Two heaps of 16 mm balls, ayes and noes, must stay apart in a ballot box's drawer, even while it slides shut below a fixed deck. Heights are from the drawer's floor and lengths from midway between its front and back walls, whose inner faces are 64 mm away. Each wall has an upright housing 7.2 mm wide and 3 mm deep, with straight sides from the floor to height 40 and a round end above. The walls are 50 mm high and the deck's underside is at 51 mm. Up to 25 balls may press on one side; 200 drawers are built yearly.

A ball must find no way over, so the board is the full 50 mm high and passes 1 mm below the deck. The balls weigh next to nothing. The thickness follows from the housings: oak strip planed to 7 mm, with 0.2 mm left for glue.

Between the walls the body is 127.6 mm long, 0.2 mm short at each end. Tongues on the lowest 38 mm bring the length to 133 mm and leave 0.5 mm at the bottom of each housing. They stop 2 mm below the point where the housings begin to round, so their square corners don't foul. Above them the body's ends cover the rest of the housings.

The outline is routed in one pass round the strip. The inside corners above the tongues keep a 2 mm radius from the cutter, and the spare height in the housings takes that too.

The part in CadQuery (millimetres):

```python
"""Partition, lying flat: height runs along Y from the drawer's floor, length along X from midway, thickness along Z."""

import cadquery as cq

CASE_D = 160
BACK_T = 10
OPENING_H = 59
FIT, SLACK = 0.2, 0.5  # room for glue, and at the edge of a sawn panel
SIDE_D = CASE_D - BACK_T
PLAY = 1
DRAWER_H = OPENING_H - PLAY
DRAWER_L = SIDE_D  # shut, it meets the back and its front is flush
END_T = 11
WALL_T = 7
BOTTOM_T, BOTTOM_Z, GROOVE = 4, 4, 3
ROOM_L = DRAWER_L - 2 * END_T
FLOOR_Z = BOTTOM_Z + BOTTOM_T
BOTTOM_L = ROOM_L + 2 * (GROOVE - SLACK)
PARTITION_H = DRAWER_H - FLOOR_Z
TONGUE_H, TONGUE_R = 38, 2  # the partition's ends, in stopped housings
FROM_EDGE = (True, False, False)

partition = (
    cq.Workplane("XY")
    .box(ROOM_L - 2 * FIT, PARTITION_H, WALL_T, centered=FROM_EDGE)
    .union(cq.Workplane("XY").box(BOTTOM_L, TONGUE_H, WALL_T, centered=FROM_EDGE))
    .edges("|Z")
    .edges(
        cq.selectors.BoxSelector(
            (-ROOM_L / 2, TONGUE_H - 1, 0), (ROOM_L / 2, TONGUE_H + 1, WALL_T)
        )
    )
    .fillet(TONGUE_R)
)

result = partition
```
